One of the three legs of a light folding tripod; 90,000 a year. Distances run along the leg from the hinge axis at its upper end.

- A hinge plug bears on the leg's end at 11 mm and is bonded 16 mm deep inside it.
- A rubber foot is pushed over the leg from 200 to 217 mm, where the leg ends.
- At 74 mm, level with the hinge axis, a brace swings on a 3 mm rivet that crosses the leg. The brace is 8 mm wide, with an eye 5.6 mm across.
- The brace moves on the underside. Folded, it points towards the foot, 7 degrees off the leg; open, it has swung to 125 degrees.
- Folded, the leg passes a mast collar that leaves 6.2 mm below the hinge axis.
- Open, the leg slopes at 22.5 degrees and takes 17 N upward at the foot, 205 mm out from the hinge.
- Indoor use; it is handled daily.

The leg has to be a beam and also a housing for its brace. A hollow 6063 extrusion does both: 27 mm wide and 14 mm deep, with an even 2 mm wall. It is sawn to 206 mm, drilled and anodised.

A slot 9.4 mm wide runs along the whole underside. It gives the 8 mm brace 0.7 mm on each side and lets it swing towards either end. Being continuous, it comes straight from the die.

The underside lies 5.5 mm below the hinge axis, so the folded leg clears the mast collar by 0.7 mm. The rest of the depth, 8.5 mm, goes above the axis, where nothing is in the way.

At the brace rivet, 17 N acting 137 mm further out gives 2.3 N·m. On a section modulus of about 400 mm³ that is only some 6 MPa. The rivet hole is 3.2 mm, so that the rivet enters freely. Four shallow grooves run along the outside.

The part in CadQuery (millimetres):

```python
"""Leg."""

import cadquery as cq

pivot_hole = 3.2
leg_w, leg_top, leg_under = 27, 8.5, 5.5
leg_start = 11
leg_len = 206
leg_wall = 2
leg_slot = 9.4
brace_at = 74


def leg_section():
    """The workplane across the start of the leg that looks along +x, with z up."""
    return cq.Workplane("YZ", origin=(leg_start, 0, 0))


def both_sides(half):
    return half + [(-x, y) for x, y in reversed(half)]


def leg_outline(grow=0):
    return (
        leg_section()
        .center(0, (leg_top - leg_under) / 2)
        .rect(leg_w + 2 * grow, leg_top + leg_under + 2 * grow)
        .extrude(leg_len)
        .edges("|X and >Z")
        .fillet(5.5 + grow)
        .edges("|X and <Z")
        .fillet(2.5 + grow)
    )


# the brace folds into this slot
slot = leg_section().center(0, -leg_under).rect(leg_slot, 3 * leg_wall).extrude(leg_len)

grooves = (
    leg_section()
    .pushPoints(both_sides([(7, leg_top + 0.3), (leg_w / 2 + 0.2, 3.5)]))
    .circle(0.6)
    .extrude(leg_len)
)

pivot = (
    cq.Workplane("XZ")
    .center(brace_at, 0)
    .circle(pivot_hole / 2)
    .extrude(leg_w, both=True)
)

result = leg_outline().cut(leg_outline(-leg_wall)).cut(slot).cut(grooves).cut(pivot)
```
